A milling gantry's beam is a 15 mm plate, 750 long and 120 high. Behind its top edge we need a stiffening bar that also carries the cross axis's upper rail. Make one a year.

The rail is 20 mm wide and 750 long, with M5 screws at 60 mm pitch. It lies level with the plate's top edge, centred 22.5 mm behind the plate's rear face. Its carriage pushes sideways with about 0.4 kN when the cutter is loaded.

On the bar's rear face sit two limit-switch ramps, each with two M5 screws 24 mm apart. Their centres are 330 mm either side of the middle, 22.5 below the top, and each must slide at least 10 mm along the bar for setting. Chips and wood dust fall on the beam.

Everything here fastens along lines, so slotted profile saves nearly all the machining. I take 45 x 45 in 6063-T6, sawn to 750. The rail's centre then falls on the top slot, and its 13 screws go into slot nuts without drilling. A row of M6 screws through the beam plate pulls on nuts in the front slot.

The profile is half closed: its rear and lower slots keep a 1.5 mm skin, so chips can't collect there, save through the ramps' openings.

The ramps need the rear slot, but only locally. I mill two openings through the skin, 8 wide and 56 long overall, centred 330 mm from the middle. With screws 24 apart, each ramp can slide 12 mm either way. A ramp is 50 long, so it leaves 3 mm of its opening bare at each end, or 15 mm at one end when slid right over. Tape over what is bare once the ramps are set, or dust gets into the slot. About 17 mm of skin stays whole at each end of the bar.

The part in CadQuery (millimetres):

```python
"""Upper profile. The origin is the bar's centre: x runs along the bar, y forward to the beam plate, and z up."""

import cadquery as cq

SIDES = (-1, 1)
TAP_DRILL = {2: 1.6, 3: 2.5, 4: 3.3, 5: 4.2, 6: 5, 8: 6.8, 12: 10.2}
CELL = 45
SLOT_W, SLOT_LIP, SLOT_DEEP, SLOT_ROOM, SLOT_FLOOR = 10, 4.5, 13.5, 20, 14
PROFILE_WALL, PROFILE_R, SLOT_SKIN = 1.5, 3, 1.5
CORE_THREAD = 12
GUIDE_TOP = 30
BED_CLEAR = 600
BED_W = BED_CLEAR + 2 * CELL
CHEEK_IN = BED_W / 2 + GUIDE_TOP
BEAM_L = 2 * CHEEK_IN
Y_TRAVEL = 620
TRIP_PAST = 0.5
Y_ENDS = {s: s * Y_TRAVEL / 2 for s in SIDES}
TRIP_LEAD = 1.3  # it switches this far before the roller is on the flat
RAMP_FLAT = 36
RAMP_PAST = TRIP_PAST + TRIP_LEAD + RAMP_FLAT / 2
RAMP_SLOT_W, RAMP_SLOT_RUN = 8, 48  # the Y ramps slide in slots through the upper profile's skin


def profile_bar(length, covered=()):
    """A bar of one cell. Slots face out of each free side; those at the covered angles keep a thin skin."""
    half = CELL / 2
    floor, lip, void = half - SLOT_DEEP, half - SLOT_LIP, SLOT_ROOM / 2 + PROFILE_WALL
    knee = floor + (SLOT_ROOM - SLOT_FLOOR) / 2
    end = (-length / 2, 0, 0)
    bar = cq.Workplane("YZ", origin=end).rect(CELL, CELL).extrude(length).edges("|X").fillet(PROFILE_R)
    for angle in (0, 90, 180, 270):
        mouth = half - SLOT_SKIN if angle in covered else half
        side = [(mouth, SLOT_W / 2), (lip, SLOT_W / 2), (lip, SLOT_ROOM / 2), (knee, SLOT_ROOM / 2), (floor, SLOT_FLOOR / 2)]
        slot = (
            cq.Workplane("YZ", origin=end)
            .polyline(side + [(u, -v) for u, v in side[::-1]])
            .close()
            .extrude(length)
            .rotate((0, 0, 0), (1, 0, 0), angle)
        )
        bar = bar.cut(slot)
    core = cq.Workplane("YZ", origin=end).circle(TAP_DRILL[CORE_THREAD] / 2).extrude(length)
    size = half - PROFILE_WALL - void
    corners = (
        cq.Workplane("YZ", origin=end)
        .rarray(2 * void + size, 2 * void + size, 2, 2)
        .rect(size, size)
        .extrude(length)
        .edges("|X")
        .fillet(1)
    )
    return bar.cut(core).cut(corners)


ramp_slots = (
    cq.Workplane("XZ", origin=(0, -CELL / 2, 0))
    .pushPoints([(Y_ENDS[s] + s * RAMP_PAST, 0) for s in SIDES])
    .slot2D(RAMP_SLOT_RUN + RAMP_SLOT_W, RAMP_SLOT_W)
    .extrude(-(SLOT_SKIN + 0.5))
)

profile = profile_bar(BEAM_L, covered=(180, 270)).cut(ramp_slots)

result = profile
```
